- A fixed axle for two idler gears that turn separately behind a bearing plate.
- Plate: aluminium, 8 mm thick, with an 8 H7 hole. Its front face can be reached by a screw.
- Gears: bore 8, 6 mm wide. From the plate's rear face, the first lies at 22.8 to 28.8 mm and the second at 36.8 to 42.8. A loose sleeve fills the space between.
- Worst side loads: 44 N on the first gear and 67 N on the second, taken in the same direction.
- The gears go on from the free end and must stay there with slight end play.
- Slow, 4.5 rpm; 300 a year.

The gears sit well away from the plate, so the stud works as a cantilever. At the plate the moment is 44 × 25.8 + 67 × 39.8 = 3,800 N mm. I make the first 22.65 mm of the stud 12 mm thick, which keeps the stress there near 23 MPa. From that shoulder on it is 7.96 mm for the gears, and sees about 26 MPa.

It is turned from 303 stainless in one piece. A 7.97 mm spigot, 7.5 long, centres it in the plate. An M5 thread, 11 mm deep from the spigot's end, lets a screw from the front pull the shoulder tight. To resist the moment the screw needs about 3,800 / 5.7 = 670 N, which an M5 gives easily.

A circlip groove near the free end holds gears and sleeve with 0.15 mm of play at each end of the stack.

CAD program (build123d, mm):

```python
"""Idler stud."""

from build123d import *

SHEET = 1.2
BULKHEAD_Y = 77
FRONT_Y, FRONT_T, BAY, REAR_T = BULKHEAD_Y + SHEET, 10, 30, 8
BAY_Y = FRONT_Y + FRONT_T
REAR_Y = BAY_Y + BAY
REAR_BACK = REAR_Y + REAR_T
SPIGOT_D = 8
SPIGOT_L = 7.5
SMALL = (8, 16, 5, 14, 7.6, 1.5, 0.8)          # bearing 688, DIN 471 8
CLIP_PLAY = 0.1
SLIP = 0.04
GEAR_W = 6
GEAR_GAP = 8
GEAR_PIN_Y = 159
UPPER_GEAR_Y, LOWER_GEAR_Y = GEAR_PIN_Y - GEAR_GAP / 2 - GEAR_W, GEAR_PIN_Y + GEAR_GAP / 2
GEARS_END = LOWER_GEAR_Y + GEAR_W
STUD_D, END_PLAY = 12, 0.15
IDLER_STUD = (UPPER_GEAR_Y - END_PLAY - REAR_BACK, GEARS_END + END_PLAY - REAR_BACK)    # from the plate: shoulder, circlip
PITCH = {3: 0.5, 4: 0.7, 5: 0.8, 6: 1, 12: 1}


def half_section(*corners):
    """The section of a turned piece, from corners (diameter, z) or (diameter, z, chamfer)."""
    with BuildSketch() as sketch:
        with BuildLine():
            Polyline([(c[0] / 2, c[1]) for c in corners], close=True)
        make_face()
        for d, z, size in (c for c in corners if len(c) == 3):
            chamfer(sketch.vertices().sort_by_distance((d / 2, z, 0))[0], size)
    return Plane.XZ * sketch.sketch


def groove(d, root, z, width):
    """Corners of a circlip groove, going up a shaft."""
    return (d, z), (root, z), (root, z + width), (d, z + width)


def tapped(d, depth):
    """Corners of a blind tapped hole from its mouth inward: thread, tap drill and point."""
    core, bottom = d - PITCH[d], depth + 2 * PITCH[d]
    return (d, 0), (d, depth), (core, depth), (core, bottom), (0, bottom + 0.3 * core)


def gear_stud(shoulder, clip):
    """z = 0 is the face of the rear bearing plate; a screw from the other face draws its spigot in."""
    d, spigot = SMALL[0] - SLIP, SPIGOT_D - 0.03
    with BuildPart() as stud:
        revolve(half_section(*[(d, z - SPIGOT_L) for d, z in reversed(tapped(5, 11))], (spigot, -SPIGOT_L, 0.4), (spigot, 0), (STUD_D, 0, 0.3), (STUD_D, shoulder, 0.3),
                             (d, shoulder), *groove(d, SMALL[4], clip, SMALL[6] + CLIP_PLAY), (d, clip + 3, 0.5), (0, clip + 3)), Axis.Z)
    return stud.part


result = gear_stud(*IDLER_STUD)
```
